- Main housing of a floodlight round a pipe camera's plug, for 10 m of water.
- Datum: the plug's axis and the housing's front face, which a separate bezel covers.
- Lenses: ten, with rims 22 mm across and 2 mm thick, flush with the front; they reach 12.5 mm back. They stand on a 134 mm circle centred 17 mm below the axis, at 12, 36, 60, 84 and 109° from the bottom on both sides. Each has a 19 × 1.5 mm O-ring.
- LED board: 1.6 mm thick, within a radius of 72.5 mm about the same centre. It lies on a flat back plate 17 mm behind the front. A gap in the board, 46 mm wide and open at the top, clears the plug and four M3 screw heads on the plate. These are 5.5 mm wide and 3 mm high, 17 mm to each side and 16.5 mm above and below the axis.
- Camera plug: 29.94 mm, passing through, with a 29.5 × 2.5 mm O-ring.
- Carrier: a 33.76 mm spigot enters 2 mm from behind.
- From above: an M4 screw locks the plug 8.5 mm behind the front.
- On top, 28 mm above the axis: a guard and a latch bar, held by two M3 screws that enter 5 mm, 33 mm to each side of the lock screw.
- Bezel and back plate: eight M2.5 screws each, which enter 4.6 mm from the front and 5 mm from behind.
- Width: 185 mm at most, for the pipe.
- 300 a year.

Ten lens seats, a board room and a plug bore must share one watertight piece. At 300 a year I mill it from 6061-T6 rather than pay for a die; it is then tumbled and anodised.

- **Outline:** a disc of 83 mm radius with a flat top and an ear at each upper corner, 17 mm thick.
- **Lens seats:** 22.2 mm wide and 3.2 mm deep. Under the 2 mm rim that leaves 1.2 mm for the 1.5 mm O-ring, a squeeze of 20 %. Narrower steps follow the lens back to the board.
- **Board room:** 5 mm deep from behind, with a seal groove round it.
- **Centre:** a wall stays round the plug, and a 24 mm wide rib above it backs the lock screw's thread. The screw never enters the dry room. The rib meets the room's top and the plug's wall in 3 mm radii, since no milling cutter can leave sharp corners there. The two radii take 4.4 mm of each side of the rib, which is 4.6 mm high; a 16 mm rib's sides would be only 2.2 mm high. Rib and radii clear the screw heads by over 1 mm.
- **Rear bore:** 33.8 mm wide and 5.2 mm deep. The first 2 mm centre on the spigot, and the rest holds the plug's O-ring.
- **Lightening:** three pockets leave a 3 mm front. Over the largest, 62 × 39 mm, 0.1 MPa of water gives about 8 MPa.

The model, in FreeCAD:

```python
"""Floodlight body. x runs back from the bezel's face, 4 mm in front of the housing's front face; z points up."""

import math
import FreeCAD as App
import Part
from FreeCAD import Vector

FORE = Vector(-1, 0, 0)
AFT = Vector(1, 0, 0)
TOP = Vector(0, 0, 1)
BOTH = (-1, 1)

PITCH = {2.5: 0.45, 3: 0.5}
GROOVE = {1.5: (2.1, 1.15)}  # width and depth for each O-ring cord
PORT_D = 30
PORT_GROOVE = (33.8, 3.2)
CARRIER_X = (24, 98)
SPIGOT_X = 19
FLOOD_Z, FLOOD_R, FLOOD_TOP, FLOOD_X, FLOOD_ROOM = -17, 83, 28, (4, 21), 5
LAMP_R, LAMP_ANGLES, LENS_D = 67, (12, 36, 60, 84, 109), 22


def at(x, y, z, way=TOP):
    """A place and the way that it faces."""
    return Vector(x, y, z), way


def on_disc(r, angles):
    """Places (y, z) to both sides, at angles from the bottom of the floodlight."""
    return [(s * r * math.sin(math.radians(a)), FLOOD_Z - r * math.cos(math.radians(a)))
            for s in BOTH for a in angles]


LAMPS = on_disc(LAMP_R, LAMP_ANGLES)
GUARD_T = 1.5
LATCH_H = 6.5
LATCH_X = 12.5
LATCH_TOP = FLOOD_TOP + GUARD_T + LATCH_H

# Screws: d, length, grip (from under the head to the tapped face), places under the heads
FLOOD_SCREWS = (2.5, 6, 1.4, [at(2.6, y, z, FORE) for y, z in
                on_disc(78.5, (24, 72)) + [(s * y, z) for s in BOTH for y, z in ((38, -25), (49, 20.5))]])
FLOOD_BACK_SCREWS = (2.5, 8, 3, [at(CARRIER_X[0], y, z, AFT) for y, z in
                     on_disc(79.5, (12, 48, 96)) + [(-45, 25.5), (45, 25.5)]])
LATCH_SCREWS = (3, 10, LATCH_H + GUARD_T - 3, [at(LATCH_X, s * 33, LATCH_TOP - 3) for s in BOTH])
LOCK_SCREW = (4, 25, LATCH_H + GUARD_T, [at(LATCH_X, 0, LATCH_TOP)])


def holes(places, d, deep):
    return [Part.makeCylinder(d / 2, deep, p, way * -1) for p, way in places]


def seats(places, d, deep, lead=0.4):
    """Bores with a lead-in."""
    return holes(places, d, deep) + [Part.makeCone(d / 2 + lead, d / 2, lead, p, way * -1) for p, way in places]


def tapped(places, d, engaged):
    """Blind threads, with room for the tap's lead and the drill's run."""
    core, thread, drilled = d - PITCH[d], engaged + 1.5 * PITCH[d], engaged + 3.2 * PITCH[d]
    return holes(places, d, thread) + holes(places, core, drilled)


def taps_for(screws, through=0):
    d, length, grip, places = screws
    mouths = [(p - way * grip, way) for p, way in places]
    if through:
        return holes(mouths, d, through)
    return tapped(mouths, d, length - grip)


def prism(edges, start, end):
    """A closed outline in the YZ plane, drawn out between two heights along x."""
    face = Part.Face(Part.Wire(Part.sortEdges(edges)[0]))
    face.translate(Vector(start, 0, 0))
    return face.extrude(Vector(end - start, 0, 0))


def line(a, b):
    return Part.LineSegment(Vector(0, *a), Vector(0, *b)).toShape()


def arc(a, b, c):
    """An arc through three points (y, z)."""
    return Part.Arc(Vector(0, *a), Vector(0, *b), Vector(0, *c)).toShape()


def corner_arc(centre, a, b):
    """The short arc from a to b round a centre."""
    r = math.hypot(a[0] - centre[0], a[1] - centre[1])
    dy, dz = a[0] + b[0] - 2 * centre[0], a[1] + b[1] - 2 * centre[1]
    size = math.hypot(dy, dz)
    return arc(a, (centre[0] + r * dy / size, centre[1] + r * dz / size), b)


def rounded(y, z, r, start, end):
    """A block with rounded corners, between two heights along x."""
    box = Part.makeBox(end - start, y[1] - y[0], z[1] - z[0], Vector(start, y[0], z[0]))
    return box.makeFillet(r, [e for e in box.Edges if e.BoundBox.XLength > 1])


def flood_sides(r, top, corner):
    """The disc's edge with its two upper corners, and half the width of the level top between them."""
    z = top - corner
    y = math.sqrt((r - corner) ** 2 - (z - FLOOD_Z) ** 2)
    k = r / (r - corner)
    ey, ez = y * k, FLOOD_Z + (z - FLOOD_Z) * k
    edges = [corner_arc((s * y, z), (s * y, top), (s * ey, ez)) for s in BOTH]
    edges.append(arc((-ey, ez), (0, FLOOD_Z - r), (ey, ez)))
    return edges, y


def flood_disc(r, top, corner):
    """The floodlight's disc, cut off level at the top."""
    edges, y = flood_sides(r, top, corner)
    return edges + [line((-y, top), (y, top))]


def flood_outline():
    """The body's outline: the disc with an ear at each upper corner."""
    ear, r = 81, 40
    rise = math.sqrt((FLOOD_R + r) ** 2 - (ear + r) ** 2)
    side = FLOOD_Z + rise
    k = FLOOD_R / (FLOOD_R + r)
    ey, ez = (ear + r) * k, FLOOD_Z + rise * k
    points = [(ear, side), (ear, 18), (63, FLOOD_TOP), (-63, FLOOD_TOP), (-ear, 18), (-ear, side)]
    edges = [line(a, b) for a, b in zip(points, points[1:])]
    edges += [corner_arc((s * (ear + r), side), (s * ear, side), (s * ey, ez)) for s in BOTH]
    edges.append(arc((-ey, ez), (0, FLOOD_Z - FLOOD_R), (ey, ez)))
    return edges


ROOM_R, ROOM_TOP, ROOM_CORNER = 73.5, 20, 8


def flood_room():
    """The room, round the port's boss and the lock screw's rib."""
    boss, rib, r = 19.5, 12, 3  # the rib's sides have room for two cutter radii each
    edges, y = flood_sides(ROOM_R, ROOM_TOP, ROOM_CORNER)
    cy = rib + r
    cz = math.sqrt((boss + r) ** 2 - cy ** 2)
    k = boss / (boss + r)
    for s in BOTH:
        edges += [
            line((s * y, ROOM_TOP), (s * cy, ROOM_TOP)),
            corner_arc((s * cy, ROOM_TOP - r), (s * cy, ROOM_TOP), (s * rib, ROOM_TOP - r)),
            line((s * rib, ROOM_TOP - r), (s * rib, cz)),
            corner_arc((s * cy, cz), (s * rib, cz), (s * cy * k, cz * k)),
        ]
    edges.append(arc((-cy * k, cz * k), (0, -boss), (cy * k, cz * k)))
    return edges


def groove(cord, land=1.1):
    """An O-ring groove round the room; land: between the groove and the room that it seals."""
    wide, deep = GROOVE[cord]
    outer, inner = [prism(flood_disc(ROOM_R + by, ROOM_TOP + by, ROOM_CORNER + by), FLOOD_X[1] - deep, FLOOD_X[1])
                    for by in (land + wide, land)]
    return outer.cut(inner)


x0, x1 = FLOOD_X
part = prism(flood_outline(), x0, x1)

cuts = [prism(flood_room(), x1 - FLOOD_ROOM, x1)]
cuts.append(rounded((-31, 31), (-62, -23), 16, x0 + 3, x1))
for s in BOTH:
    cuts.append(rounded(sorted((s * 23, s * 50)), (-20, 15), 8, x0 + 3, x1))
lamps = [at(x0, y, z, FORE) for y, z in LAMPS]
for d, deep in ((LENS_D + 0.2, 3.2), (18.5, 11), (11, x1 - x0)):
    cuts += holes(lamps, d, deep)
cuts += seats([at(x0, 0, 0, FORE)], PORT_D + 0.1, x1 - x0)
cuts += seats([at(x1, 0, 0, AFT)], PORT_GROOVE[0], x1 - SPIGOT_X + PORT_GROOVE[1], 0.3)
cuts.append(groove(1.5))
for screws in (FLOOD_SCREWS, FLOOD_BACK_SCREWS, LATCH_SCREWS):
    cuts += taps_for(screws)
cuts += taps_for(LOCK_SCREW, through=FLOOD_TOP)

for tool in cuts:
    part = part.cut(tool)

result = part.removeSplitter()
Part.show(result)
```
